The left side of a toy robot's head gets a raised round ornament, like a headphone, right above the slot where its arm swings. In mm from the body's axis at the table, with x to the left and y rearward, it sits on a round skin of 54.7 radius at z 72.5 that curves inward above z 80, and the skin has two 2.8 mm holes at z 72.5, y 0.8 and 11.8. The skin is 2.5 thick, and behind it a lifting deck reaches 50.5 from the body's axis. The slot's upper edge is at z 64.3, and below z 70.4 a coupling on the arm sweeps past at 50.3 from the shoulder axis at x 22, y 18.3, so the ornament must stay inside that arc; children will knock it, and we need 100,000 a year.

The sweeping coupling sets the size. I build the ornament as three round steps, 19.5, 14.5 and 12.2 mm in radius, centred at y 6.3 and z 69.8. They end 59, 62.2 and 64.9 mm from the body's axis. The outermost corner is 49.3 mm from the shoulder before rounding, so it clears the 50.3 mm arc.

The underside is cut flat just above z 64.3, which leaves the slot open.

It is a hollow ABS moulding with a nominal 1.8 mm wall. The hollow has three steps like the outside. Its middle one, 12.7 mm in radius and ending 60.4 mm from the body's axis, leaves 1.8 mm there. Without it the wall would be 4.1 mm thick at that step, over twice the nominal, and would sink on the show side and take about five times as long to cool. The back follows the skin with a 0.03 mm gap for cement. Two 2.6 mm pegs enter the holes, so it can't turn while the cement sets. They end 51.5 mm from the body's axis, 1 mm short of the deck. A sideways knock is for the cement: the rim, about 106 mm long and 1.8 mm wide, gives it 190 mm², which at a modest 5 N/mm² holds about 950 N in shear alone. A knock down on the outer end, about 11 mm out from the rim, also pulls at the rim's top, where the section modulus is about 1050 mm³; pull and shear together leave about 420 N. The pegs stand free for over 8 mm and would yield at about 10 N each.

CAD program (CadQuery, mm):

```python
"""Pod left. Here x points to the right, so the pod is built on the right and mirrored to negative x."""

import math
import cadquery as cq

DRAFT = 0.6  # degrees, on the pegs, and the skin's slope at its foot
BODY_R, SEAM_Z = 55, 55.5
DOME_ARCS = [(930, 2.1), (41.5, 64)]
SLOT_Z = (46.3, 64.3)
POD_Y, POD_Z, POD_WALL = 6.3, 69.8, 1.8
POD_STEPS = [(19.5, 59, 2), (14.5, 62.2, 1.6), (12.2, 64.9, 2.2)]  # radius, outer x, edge radius
POD_PEGS, POD_PEG_D, POD_PEG_X = [(POD_Y - 5.5, 72.5), (POD_Y + 5.5, 72.5)], 2.6, 51.5
MERIDIAN = 52  # degrees, where the revolved skin starts and closes, clear of the pod


def lean(height, angle=DRAFT):
    return abs(height) * math.tan(math.radians(angle))


def polar(r, angle):
    return cq.Vector(r * math.cos(math.radians(angle)), r * math.sin(math.radians(angle)))


def skin_arcs():
    """The outline of the head's skin: each arc's centre, radius, first and last angle."""
    point, start, arcs = cq.Vector(BODY_R, SEAM_Z), DRAFT, []
    for radius, end in [*DOME_ARCS, (None, 90)]:
        radius = radius or point.x / polar(1, start).x
        centre = point - polar(radius, start)
        arcs.append((centre, radius, start, end))
        point, start = centre + polar(radius, end), end
    return arcs


def dome_form(inset=0):
    outline = cq.Workplane("XZ").moveTo(BODY_R - inset, SEAM_Z)
    for centre, radius, start, end in skin_arcs():
        middle, last = (centre + polar(radius - inset, a) for a in ((start + end) / 2, end))
        outline = outline.threePointArc((middle.x, middle.y), (last.x, last.y))
    return (
        outline.lineTo(0, SEAM_Z)
        .close()
        .revolve(360, (0, 0, 0), (0, 1, 0))
        .rotate((0, 0, 0), (0, 0, 1), MERIDIAN)
    )


def pod_form(inset=0):
    """The right pod's three steps, or with an inset its hollow's three, before they are trimmed to the skin."""
    start = 42
    form = cq.Workplane()
    for k, (radius, x, edge) in enumerate(POD_STEPS):
        r, bottom = radius - inset + lean(x - start, 1), SLOT_Z[1] + inset - lean(x - start, 1) + 0.15 * (k + 1)
        step = (
            cq.Workplane("YZ", origin=(start, 0, 0))
            .moveTo(POD_Y + r, POD_Z)
            .threePointArc((POD_Y, POD_Z + r), (POD_Y - r, POD_Z))
            .lineTo(POD_Y - r, bottom)
            .lineTo(POD_Y + r, bottom)
            .close()
            .extrude(x - inset - start, taper=1)
            .faces(">X")
            .edges("not <Z")
            .fillet(max(edge - inset, 0.6))
        )
        form = form.union(step)
    return form


def make_pod_right():
    # round pegs, POD_PEG_D across at the tip and wider by their draft toward the root
    pegs = (
        cq.Workplane("YZ", origin=(POD_PEG_X, 0, 0))
        .pushPoints(POD_PEGS)
        .circle(POD_PEG_D / 2)
        .extrude(POD_STEPS[-1][1] - 1 - POD_PEG_X, taper=-DRAFT)
    )
    return pod_form().cut(pod_form(POD_WALL)).cut(dome_form(-0.03)).union(pegs)


result = make_pod_right().mirror("YZ")
```
